A walking toy's right foot is a shell split down its middle, with a motor, gearbox and two wheels inside. This is the half away from the other leg. Positions in mm are ahead of or behind the ankle, above the floor, and outward from the seam.
- Ankle: a 6.3 hole in the leg, height 26, from 25 to 28 outward. The foot rocks ±10° in it.
- Gearbox: its outer face is 19 outward, with pegs 4.6 across and 1.8 high at 5.8 behind, height 15.4, and 15.6 behind, height 13.7. Near the wheel's axle (25 behind, height 12) it hangs to about 2 above the floor.
- Drive wheel: 24 across, on that axle, from 2.9 inward of the seam to 6.1 outward.
- Toe wheel: 12 across, 8 wide, centred on the seam, on a pin 2 by 16 at 28 ahead, height 6.
- Inner half: screw tubes with 4.75 sockets at 40.6 ahead, height 6.6, and 22.5 behind, height 28.1. Their tapping screws, 2.3 by 8, reach 5.4 past the seam into this half.
- The robot must not tip over backward.
- 100,000 a year; hard floors.

The gearbox needs no screws to hold it in the foot, since this half traps it as the foot closes. Two tubes rise from the outer wall, and 4.7 mm sockets in their ends take the gearbox's pegs with 0.05 mm left endways.

It is injection moulded in ABS with a wall of about 1.6 mm, and all of the inside opens to the seam. The ankle's stub is 6 mm across, turns with 0.15 mm of play a side and stands 2.7 mm into the leg's hole. It is cored out to avoid a thick lump.

The sole lies 2 mm above the floor. Since the gearbox hangs as low as that, the rear window runs out to 19.3 mm, past its outer face. The windows' edges lean 4°, so the mould shuts cleanly. Behind the wheel a skid comes down to 0.7 mm and catches the robot after about 3° of backward tilt.

Two screw bosses pass the seam by 1 mm and locate the halves.

CAD program (build123d, mm):

```python
"""Right foot outer: X is ahead of the ankle, Y above the floor and Z outward from the seam.

It is built as a left foot, with its toe toward -X, and mirrored at the end.
"""

import math
from functools import cache
from build123d import *

def polar(at, radius, degrees):
    return at[0] + radius * math.cos(math.radians(degrees)), at[1] + radius * math.sin(math.radians(degrees))


def rect(x0, x1, y0, y1, *radius):
    return [(x, y, *radius) for x, y in ((x0, y0), (x1, y0), (x1, y1), (x0, y1))]


WALL = 1.6
DRAFT = 0.6  # degrees, on bosses and ribs
SKIN_DRAFT = 2  # degrees, where a skin leaves its parting line
SHUT_OFF = 4  # degrees, where a mould's halves shut on each other across a window
CORNER = WALL / 2
RELIEF, BEVEL = 0.8, 0.6  # height of a raised panel where none is given (the toe cap's is 0.4), and half the width of its sloping edge
SCREW = 2.3
PILOT = 1.85
BOSS, TUBE = 4.6, 7.3  # outside of a screw boss or a gearbox peg, and of the tube that takes a peg
SPIGOT = 1  # a boss enters its tube by this, and so locates the halves
PIN_FREE = 2.15
MODULE = 0.5
PINION_TEETH, WHEEL_TEETH, AXLE_TEETH, CRANK_TEETH = 8, 32, 30, 50
STAGE, AXLE_STAGE, CRANK_STAGE = (MODULE * (PINION_TEETH + teeth) / 2 for teeth in (WHEEL_TEETH, AXLE_TEETH, CRANK_TEETH))
ANKLE_Y = 26
FRICTION_RING = (4.5, 1.5)
ANKLE_STUB, ANKLE_SEAT = 6, 25
FOOT = [(-45.5, 6, 0.62), (-44, 14, 0.58), (-38.5, 21.5, 0.56), (-30, 25.5, 0.56), (-23, 28.8, 0.6), (-14, 36, 0.7), (0, 39.5, 0.8), (14, 38.3, 0.78), (27, 32, 0.8),
        (37.5, 23, 0.92), (42, 10, 0.94), (39.5, -3, 0.92), (20, -11, 0.85), (-25, -11, 0.75), (-42.5, -2.5, 0.68)]
FOOT_CENTRE, FOOT_HALF_W = (-2, 8), 24.9
SOLE = 2
WELT = [(-60, 7), (-60, 5.2), (-43.4, 5.2), (-42, -5), (-24, -5), (-18.5, 5), (18.5, 5), (24, -5), (60, -5), (60, 7)]  # notched under the toe and along the sides
TOE_CAP = [(-50, 5), (-50, 30), (-31.5, 30), (-28.5, 21, 3), (-26, 16.5, 1), (-18, 14.5, 1), (-15, 5)]
FOOT_SCREWS = [(-40.6, 6.6), (22.5, 28.1)]
AXLE = (25, 12)
WHEEL_W = 9
HEEL_SKID = [(35.2, 2.8), (36.6, 0.7, 1), (40, 0.7, 1), (41, 2.8)]  # catches the robot when it rocks back
TOE_WHEEL = (-28, 6)
TOE_WHEEL_W = 8
TOE_PIN_L = 16
TRAIN_SLOPE, GEARBOX_Z = 10, 6.5
GEAR_2, GEAR_1, FOOT_MOTOR = ((AXLE_STAGE + k * STAGE, 0) for k in range(3))
LID_Z = 11
LID_T = 1.5


def tan(degrees):
    return math.tan(math.radians(degrees))


def around(points):
    """Each point of a closed outline with its two neighbours."""
    return zip(points[-1:] + points[:-1], points, points[1:] + points[:1])


def outward(points):
    """Gives the outward normal to a direction along the outline."""
    turn = math.copysign(1, sum(b[0] * c[1] - b[1] * c[0] for _, b, c in around(points)))
    return lambda way: Vector(way.Y, -way.X) * turn


def outline_edges(points, z=0.0, grow=0.0):
    """The lines and arcs of an outline at height z, moved outward by grow."""
    normal, ends, edges = outward(points), [], []
    for (a, b, c), point in zip(around([Vector(p[0], p[1], z) for p in points]), points):
        u, v = (b - a).normalized(), (c - b).normalized()
        mitre = (normal(u) + normal(v)) / (1 + u.dot(v))
        corner, convex = b + mitre * grow, math.copysign(1, normal(v).dot(u))
        radius = max(point[2] + grow * convex, 0.1) if len(point) > 2 else 0
        run = radius * tan(u.get_angle(v) / 2)
        ends.append((corner - u * run, corner - (mitre - mitre.normalized()) * radius * convex, corner + v * run))
    for _, here, following in around(ends):
        if (here[2] - here[0]).length > 1e-6:
            edges.append(Edge.make_three_point_arc(*here))
        edges.append(Edge.make_line(here[2], following[0]))
    return edges


def outline(points, z=0.0, grow=0.0):
    return Wire(outline_edges(points, z, grow))


def slab(points, z0, z1, draft=0.0, grow=0.0):
    """An outline drawn from z0 to z1; it widens on the way by the draft angle."""
    if not draft:
        return Solid.extrude(Face(outline(points, z0, grow)), (0, 0, z1 - z0))
    return Solid.make_loft([outline(points, z0, grow), outline(points, z1, grow + abs(z1 - z0) * tan(draft))], ruled=True)


def rod(at, d, z0, z1, draft=0.0):
    """A pin or hole of diameter d at z0; it widens toward z1 by the draft angle."""
    base, length = Plane((at[0], at[1], z0), x_dir=(1, 0, 0), z_dir=(0, 0, z1 - z0)), abs(z1 - z0)
    return Solid.make_cone(d / 2, d / 2 + length * tan(draft), length, base) if draft else Solid.make_cylinder(d / 2, length, base)


def turned(profile):
    """A profile (radius, z) turned about Z."""
    return Solid.revolve(Face(Plane.XZ * outline(profile)), 360, Axis.Z)


def above(z, reach=300):
    return slab(rect(-reach, reach, -reach, reach), z, z + reach)


def sewn(nets, rims):
    """The solid inside cubic patches (nets of 4 x 4 points), closed by flat faces (rims: lists of Bezier spans)."""
    span = lambda points: Edge.make_bezier(*points) if len(points) > 2 else Edge.make_line(*points)
    return Solid(Shell([Face.make_bezier_surface(net) for net in nets] + [Face(Wire([span(s) for s in rim])) for rim in rims]))


def dome(points, centre, height, full, flat=0.1, grow=0.0, closed=False):
    """A smooth skin that rises from a curve through the points to a crown over centre.

    full: 0.55 gives an ellipse in section, 0.9 a rounded box; a third number at a point sets it there.
    flat: the share of the outline that stays flat on top. closed: with its mirror image below Z = 0.
    """
    spots, middle, normal = [Vector(p[0], p[1]) for p in points], Vector(*centre), outward(points)
    ways = [((b - a).normalized() * (c - b).length + (c - b).normalized() * (b - a).length).normalized() for a, b, c in around(spots)]
    knots = [(s + normal(way) * grow, way, p[2] if len(p) > 2 else full) for s, way, p in zip(spots, ways, points)]
    top = Vector(0, 0, height + grow)
    lean = tan(SKIN_DRAFT) * height / min((s - middle).length for s in spots)

    def meridian(spot, k):
        return [middle + (spot - middle) * f + top * h for f, h in ((1, 0), (1 - lean * k, k), (flat + (1 - flat) * k, 1), (flat, 1))]

    nets = []
    for _, (a, u, j), (b, v, k) in around(knots):
        third = (b - a).length / 3
        nets.append([meridian(a, j), meridian(a + u * third, j), meridian(b - v * third, k), meridian(b, k)])
    under = [[[Vector(p.X, p.Y, -p.Z) for p in line] for line in net] for net in nets] if closed else []
    rim = lambda patches, i: [[line[i] for line in net] for net in patches]
    return sewn(nets + under, [rim(nets, 3), rim(under, 3) if closed else rim(nets, 0)])


def one(shapes):
    """The solids of a boolean's result, as one shape."""
    solids = [s for shape in (shapes if isinstance(shapes, list) else [shapes]) for s in shape.solids()]
    return solids[0] if len(solids) == 1 else Compound(solids)


def common(shape, *tools):
    """What of the shape lies in any of the tools."""
    return one(shape.intersect(tools[0] if len(tools) == 1 else one(tools[0].fuse(*tools[1:]))))


def height_of(skin, x, y):
    return max((point.Z for point, _ in skin.find_intersection_points(Axis((x, y, 0), (0, 0, 1)))), default=0)


def bevelled(points, foot, top, rise, bevel=BEVEL, flank=0.6):
    """A block over an outline. Its sides slope from the skin foot to rise above the skin top, down to a share (flank) of their height."""
    crown = max(corner.Z for corner in foot.vertices())
    level = lambda skin, p: max(height_of(skin, p.X, p.Y), flank * crown)

    def ring(grow, height):
        lines = [edge.positions([k / n for k in range(n + 1)]) for edge in outline_edges(points, 0, grow) for n in [2 + int(edge.length / 3)]]
        return [Edge.make_spline([Vector(p.X, p.Y, height(p)) for p in line], parameters=list(range(len(line)))) for line in lines]

    draft = math.copysign(0.3, bevel)
    rings = [ring(bevel + draft, lambda p: -2), ring(bevel, lambda p: level(foot, p) - 0.4),
             ring(-bevel, lambda p: level(top, p) + rise + 0.4), ring(-bevel - draft, lambda p: crown + 5)]
    sides = [Face.make_surface_from_curves(a, b) for low, high in zip(rings, rings[1:]) for a, b in zip(low, high)]
    return Solid(Shell(sides + [Face(Wire(rings[0])), Face(Wire(rings[-1]))]))


def panels(skin, outlines, rise=RELIEF, on=0.0):
    """The raised panels of a shell; skin(grow) gives its surface, and on is the height of what they stand on."""
    return common(skin(on + rise), *[bevelled(points, skin(on), skin(on), rise) for points in outlines])


def within(skin, features):
    """Bosses and ribs, cut off where they leave the skin; they may reach past the parting face."""
    return one(one(features[0].fuse(*features[1:]) if features[1:] else features[0]).cut(one(above(0).cut(skin))))


def corners(part, where=lambda p: True, hollow=True):
    """A part's sharp inside (or outside) edges; where: a test of an edge's middle."""
    faces_at, found = {}, []
    for face in part.faces():
        for edge in face.edges():
            faces_at.setdefault(edge, []).append(face)
    for edge, faces in faces_at.items():
        if len(faces) == 2 and where(edge @ 0.5):
            a, b = (face.normal_at(edge @ 0.5) for face in faces)
            if a.get_angle(b) > 15 and (a.cross(b).dot(edge % 0.5) < 0) == hollow:
                found.append(edge)
    return found


def rounded(room, radius, where=lambda p: True):
    """A hollow with its edges rounded, all but those on the parting face."""
    return room.fillet(radius, corners(room, lambda p: abs(p.Z) > 0.001 and where(p), hollow=False))


def boss(at, tip, root=50):
    return rod(at, BOSS, tip, root, DRAFT)


def pilot(at, tip, depth):
    """A boss's pilot hole with its lead-in; a negative depth goes toward -Z."""
    way = math.copysign(1, depth)
    return Pos(*at, tip) * turned([(0, -way), (SCREW / 2, -way), (SCREW / 2, 0), (PILOT / 2, way * 0.3), (PILOT / 2 - abs(depth) * tan(DRAFT), depth), (0, depth)])


def bore(d, z0, z1, draft=0.0, lead=0.15):
    """A hole with a lead-in at z0; it narrows toward z1 by the draft angle."""
    way = math.copysign(1, z1 - z0)
    return turned([(0, z0 - way), (d / 2 + lead, z0 - way), (d / 2 + lead, z0), (d / 2, z0 + way * 2 * lead), (d / 2 - abs(z1 - z0) * tan(draft), z1), (0, z1)])


@cache
def foot_skin(grow=0.0):
    return dome(FOOT, FOOT_CENTRE, FOOT_HALF_W, 0.8, 0.15, grow)


def ground(inset=0.0):
    return slab(rect(-60, 60, -30, SOLE + inset), -1, 35, DRAFT)


@cache
def foot_room(inset=WALL):
    return one(foot_skin(-inset).cut(ground(inset * 0.9)))


def along_train(at):
    """Where a point on the gearbox's centre line lies in the foot."""
    return polar(AXLE, at[0], 180 - TRAIN_SLOPE)


def foot_windows(inner):
    """The openings for both wheels; only the inner half has a third, in its top."""
    wheel = WHEEL_W - GEARBOX_Z + 1.7 if inner else GEARBOX_Z + LID_Z + LID_T + 0.3
    windows = [(rect(AXLE[0] - 10.6, AXLE[0] + 9.1, SOLE - 0.5, 6), wheel), (rect(TOE_WHEEL[0] - 6.2, TOE_WHEEL[0] + 6.2, SOLE - 0.5, 6), TOE_WHEEL_W / 2 + 0.5)]
    return [slab(points, top, -1, SHUT_OFF) for points, top in windows + [(rect(-6, 15.5, 33, 45), 8.5)] * inner]


def foot_half(inner):
    ankle = (0, ANKLE_Y)
    with BuildPart() as half:
        add(foot_skin())
        add(panels(foot_skin, [TOE_CAP], 0.4))
        add(common(foot_skin(0.9), slab(WELT, -1, 35, -DRAFT)))
        add(Pos(*ankle) * turned([(0, 20), (4.6, 20), (4.5, ANKLE_SEAT - 0.2), (ANKLE_STUB / 2, ANKLE_SEAT - 0.2), (ANKLE_STUB / 2, 27.7, 0.4), (0, 27.7)]))
        add([ground(), rounded(foot_room(), CORNER), rod(ankle, 3, 26.3, 19, DRAFT), *foot_windows(inner)], mode=Mode.SUBTRACT)
        add(slab(HEEL_SKID, 0, 5, -1))
    return half.part


def toe_bearing():
    x, y = TOE_WHEEL
    return slab([(x - BOSS / 2, y + BOSS / 2, 2.2), (x - BOSS / 2, SOLE), (x + BOSS / 2, SOLE), (x + BOSS / 2, y + BOSS / 2, 2.2)], TOE_WHEEL_W / 2 + 0.5, 30, 1)


def toe_corner(z):
    """Joins the toe's boss or tube to the front wall and the sole."""
    x, y = FOOT_SCREWS[0]
    return slab(rect(x - 8, x + 1.4, SOLE, y + 1.4), z, 30, DRAFT)


def toe_pin_hole():
    return Pos(*TOE_WHEEL) * bore(PIN_FREE + 0.1, TOE_WHEEL_W / 2 + 0.5, TOE_PIN_L / 2 + 0.3, 1)


@cache
def make_left_foot_outer():
    lid, pegs = GEARBOX_Z + LID_Z + LID_T, [along_train(at) for at in (GEAR_1, GEAR_2)]
    with BuildPart() as half:
        add(foot_half(False))
        add(within(foot_room(WALL / 2), [toe_bearing(), toe_corner(0), *[boss(at, -SPIGOT) for at in FOOT_SCREWS], *[rod(at, TUBE, lid + 0.05, 30, DRAFT) for at in pegs]]))
        add([toe_pin_hole(), *[pilot(at, -SPIGOT, 11) for at in FOOT_SCREWS], *[Pos(*at) * bore(BOSS + 0.1, lid + 0.05, lid + 3) for at in pegs]], mode=Mode.SUBTRACT)
    return half.part


def o_ring(inside, cord):
    with BuildPart() as ring:
        Torus((inside + cord) / 2, cord / 2)
    return ring.part


ring = o_ring(*FRICTION_RING)
part = make_left_foot_outer()

result = part.mirror(Plane.YZ)
```
